In a robot's wrist joints the wires run through an acetal sleeve, 12 mm outside and 10 mm inside, fixed only at its far end. Its tail passes the 20 mm hole of a circuit board 1.6 mm thick and ends 1 mm beyond it. Sleeve and board turn against each other by up to 270 degrees either way, at up to 700 degrees a second, without grease. The tail needs a support, carried by the board, that keeps it off the turning motor shaft around it, and the wires, which bend away sideways just behind, need a mouth that does not cut them. Three joints of each arm have this place, so 600 are wanted a year.

The part is a bush and a cable mouth in one. At 700 degrees a second the sleeve's surface slides at 12.2 rad/s x 6 mm = 73 mm/s under almost no load, so dry plastic will do. I take PA6, because acetal runs better on nylon than on itself, and turn it from bar.

A 19.9 mm spigot fills the board's hole and is bonded there, flush with the far face. A 23 mm collar rests on the board and sets the depth.

The sleeve runs in a 12.3 mm bore. The 0.3 mm of play allows for nylon that swells in damp air. The bore ends in a ledge 1 mm behind the sleeve's end, so the two never touch endways.

Past the ledge the bore is 10 mm, level with the sleeve's inside, and then flares to 13.6 mm. The wires bend over this flare, which stands still with the board, and not over the sleeve's edge.

CAD program (CadQuery, mm):

```python
"""Small sleeve guide."""

import cadquery as cq

LEAD_IN = 0.5
SLEEVE_D, SLEEVE_BORE = 12, 10
GUIDE_D, GUIDE_LENGTH, GUIDE_PLAY, GUIDE_GAP = 23, 4.5, 0.3, 1  # the bush that carries the sleeve's tail
BOARD_BORE = 20
BOARD_T = 1.6
SLEEVE_END = -1  # from the encoder board's face


def sleeve_guide_profile(sleeve_d, sleeve_bore, sleeve_end):
    """Bonded in the encoder board, it carries the sleeve's tail; the harness bends over its flared mouth, and not over the sleeve."""
    spigot, journal, bore, gap = (BOARD_BORE - 0.1) / 2, (sleeve_d + GUIDE_PLAY) / 2, sleeve_bore / 2, sleeve_end - GUIDE_GAP
    return [(journal + 0.3, BOARD_T), (spigot, BOARD_T), (spigot, 0), (GUIDE_D / 2, 0), (GUIDE_D / 2, LEAD_IN - GUIDE_LENGTH), (GUIDE_D / 2 - LEAD_IN, -GUIDE_LENGTH),
            (bore + 1.8, -GUIDE_LENGTH), (bore + 0.5, 0.6 - GUIDE_LENGTH), (bore, 1.8 - GUIDE_LENGTH), (bore, gap), (journal, gap), (journal, BOARD_T - LEAD_IN)]


profile = sleeve_guide_profile(SLEEVE_D, SLEEVE_BORE, SLEEVE_END)

result = cq.Workplane("XZ").polyline(profile).close().revolve(360, (0, 0, 0), (0, 1, 0))
```
